The inner end of an underwater drone's tether must be held fast inside a winch drum, so that no pull reaches its plug.

- The tether is 4 mm thick, with a soft plastic jacket over data wires, which must not be crushed. It lies straight on a 3 mm aluminium rib.
- The rib has two 4.5 mm holes, 20 mm apart. The tether runs parallel to their line, 7.5 mm to one side.
- On the other side of that line the drum's wall begins at 6.5 mm. Toward its plug the tether leaves the rib 22 mm from the holes' midpoint.
- The winch can hold 167 N, but five turns always stay on the drum. With a friction of 0.1 they leave about 7 N for the clamp.
- Wet, salt and out of sight for years. Twenty a year.

With only 7 N to hold, a gentle grip over a good length is better than a hard one. The clamp is a saddle, 40 mm long, that presses the tether flat against the rib.

Its groove is 6 mm wide with a round floor, and 3.2 mm deep. When the saddle is screwed down onto the rib, the tether is squeezed by 0.8 mm, a fifth of its thickness, and no more however tight the screws are. That protects the data wires only if the tether has room to spread, for a soft jacket can spread but hardly shrink. The groove's section is 15.3 mm² and the tether's 12.6 mm². A groove just as wide as the tether would have 11.1 mm², and would crush the wires or hold the saddle off the rib. The wider one still leaves over 2 mm of metal beside the holes.

The bar is 20 × 5 mm, which leaves 1.8 mm of metal over the groove. Its edge lies 6 mm outside the holes' line, just clear of the drum's wall. The two 4.5 mm holes match the rib's.

It is sawn from 6061 flat bar, grooved with a ball mill and drilled. Tumbling then rounds the groove's ends, where a sharp edge would cut the jacket.

CAD program (FreeCAD, mm):

```python
"""Tether clamp. Its groove is a fifth shallower than the tether, which it squeezes against the rib.

Z = 0 is the face on the rib, and X = 0 the bar's middle; the holes' line lies at X = 4, toward the drum's wall.
"""

import FreeCAD as App
import Part
from FreeCAD import Vector

CLEAR = {3: 3.4, 4: 4.5, 5: 5.5, 6: 6.6}
TETHER_D = 4
CLAMP = (20, 40, 5)
CLAMP_GROOVE, CLAMP_SQUEEZE, CLAMP_SCREWS = -3.5, 0.8, [(4, -10), (4, 10)]
CLAMP_GROOVE_W = 6  # wider than the tether, which spreads as it is squeezed

clamp = Part.makeBox(*CLAMP, Vector(-CLAMP[0] / 2, -CLAMP[1] / 2, 0))

# Groove: short straight sides under a half-round top
groove_r = CLAMP_GROOVE_W / 2
depth = TETHER_D - CLAMP_SQUEEZE
x0, x1 = CLAMP_GROOVE - groove_r, CLAMP_GROOVE + groove_r
y = -CLAMP[1]
spring = depth - groove_r  # height where the sides meet the arc
left, right = Vector(x0, y, spring), Vector(x1, y, spring)
sides = Part.makePolygon([left, Vector(x0, y, -depth), Vector(x1, y, -depth), right])
top = Part.Arc(right, Vector(CLAMP_GROOVE, y, depth), left).toShape()
profile = Part.Face(Part.Wire(sides.Edges + [top]))
groove = profile.extrude(Vector(0, 2 * CLAMP[1], 0))
clamp = clamp.cut(groove)

for sx, sy in CLAMP_SCREWS:
    clamp = clamp.cut(Part.makeCylinder(CLEAR[4] / 2, CLAMP[2] + 2, Vector(sx, sy, -1)))

result = clamp
Part.show(result)
```
